- Job: closes a gap in the tail wall of a robot vacuum and lets the fan's exhaust out.
- Datum: robot's centre line x = 0, robot's middle y = 0, floor z = 0.
- Base: a notch in its 2.2 mm tail wall, ±82 mm wide at z = 28, narrowing 1° a side down to the deck at z = 12.
- Outer face to continue: y = 139.5 with a plan radius of 220 at z = 26; y = 135.3 with radius 302 at z = 12. Tangent corners follow, of radius 78 from x = ±75 at z = 26 and of radius 75 from x = ±67 at z = 12.
- Three upright ribs of the base, at x = 0 and ±22 and up to z = 22, end about 0.6 mm behind the foot of the wall.
- Two walls of the base, at x = ±53 and up to z = 34, bound the exhaust and end less than 0.1 mm behind the foot of the wall.
- Top shell: sits on the wall at z = 26 and overlaps a lip up to z = 28, leaving the lip the zone more than 1.05 mm inside the outer face.
- Air: about 2.8 L/s, arriving between x = ±53.
- Indoor dust; parcel drops.
- 50,000 a year.

The exhaust needs open area without holes that show the inside. I use 36 upright slots, 2.3 mm wide and 9 high, with 2.15 mm bars. The 24 slots in front of the air have 24 x 2.3 x 9 = 497 mm², so it leaves at about 5.6 m/s.

The part is ABS, injection moulded and drawn along the slots, which therefore need no slides. Its wall is 2.2 mm thick and follows the base's curve, with 0.1 mm of play at each side of the notch.

It needs no screws. A tab at each end reaches 4 mm behind the base's wall and stops it moving outward. The base's exhaust walls and ribs stop its foot moving inward, and the shell closes over its lip. The ends are thickened to join the tabs to the wall.

CAD program (CadQuery, mm):

```python
"""Rear grille."""

import math
import cadquery as cq

SIDES = (-1, 1)
WALL = 2.2
THIN = 1.6
DRAFT = 1
WIDTH, LENGTH = 260, 279
NOSE_R, SIDE_R, TAIL_R, NOSE_CORNER, TAIL_CORNER = 240, 465, 220, 88, 78
SOLE_INSET, SOLE_TAIL, SOLE_TAIL_R, SOLE_CORNER = 0.6, 135.3, 320, 75
SOLE = 10
DECK = 12
SEAM = 26
TOP = 70
LAP = 2
GRILLE_HALF, VENTS, VENT_PITCH, VENT_W, VENT_Z = 82, 36, 4.45, 2.3, (13, 22)


def blended(*levels):
    """A ruled loft through (sketch, height) levels."""
    sketches = [sketch.moved(cq.Location((0, 0, z))) for sketch, z in levels]
    return cq.Workplane("XY").placeSketch(*sketches).loft(ruled=True)


def outline(inset=0, z=SEAM):
    """The body's plan at a height between sole and seam."""
    low = (SEAM - z) / (SEAM - SOLE)
    inset += low * SOLE_INSET
    tail, corner = LENGTH / 2 + low * (SOLE_TAIL - LENGTH / 2), TAIL_CORNER + low * (SOLE_CORNER - TAIL_CORNER)
    tail_r = 1 / (low / SOLE_TAIL_R + (1 - low) / TAIL_R)
    plan = (
        cq.Sketch()
        .push([(0, NOSE_R - LENGTH / 2)])
        .circle(NOSE_R - inset)
        .push([(0, tail - tail_r)])
        .circle(tail_r - inset, mode="i")
    )
    for s in SIDES:
        side = cq.Location((s * (WIDTH / 2 - SIDE_R), 0, 0), (0, 0, 1), 90)
        plan = plan.push([side]).circle(SIDE_R - inset, mode="i")
    return (
        plan.reset()
        .vertices("<Y")
        .fillet(NOSE_CORNER - inset)
        .reset()
        .vertices(">Y")
        .fillet(corner - inset)
        .reset()
    )


def flank(inset, z0, z1):
    return blended((outline(inset, z0), z0), (outline(inset, z1), z1))


def grille_notch(inset=0):
    top = GRILLE_HALF - inset
    bottom = top - (SEAM + LAP - DECK) * math.tan(math.radians(DRAFT))
    return (
        cq.Workplane("XZ", origin=(0, LENGTH / 2 + 5, 0))
        .polyline([(-bottom, DECK), (bottom, DECK), (top, SEAM + LAP), (-top, SEAM + LAP)])
        .close()
        .extrude(LENGTH / 2 + 5 - 110)
    )


def make_rear_grille():
    middle = cq.Workplane("XY").box(2 * GRILLE_HALF - 6, 2 * LENGTH, 2 * TOP)

    rim = cq.Workplane("XY", origin=(0, 0, SEAM)).placeSketch(outline(1.2)).extrude(LAP)
    inside = blended((outline(WALL, DECK), DECK), (outline(WALL), SEAM), (outline(WALL), SEAM + LAP))
    grille = flank(0, DECK, SEAM).union(rim).cut(inside)

    ends = flank(WALL / 2, DECK + 2, SEAM - 2).cut(flank(WALL + 0.8, DECK + 2, SEAM - 2)).cut(middle)
    grille = grille.union(ends).intersect(grille_notch(0.1))

    # tabs behind the base's wall
    reach = cq.Workplane("XY", origin=(0, 100, DECK)).box(
        2 * (GRILLE_HALF + 4), LENGTH - 100, SEAM - DECK, centered=(True, False, False)
    )
    tabs = (
        flank(WALL + 0.15, DECK + 2, SEAM - 2)
        .cut(flank(WALL + THIN, DECK + 2, SEAM - 2))
        .intersect(reach)
        .cut(middle)
    )

    vents = (
        cq.Workplane("XY", origin=(0, LENGTH / 2, sum(VENT_Z) / 2))
        .rarray(VENT_PITCH, 1, VENTS, 1)
        .box(VENT_W, 60, VENT_Z[1] - VENT_Z[0], combine=False)
    )
    return grille.union(tabs).cut(vents)


result = make_rear_grille()
```
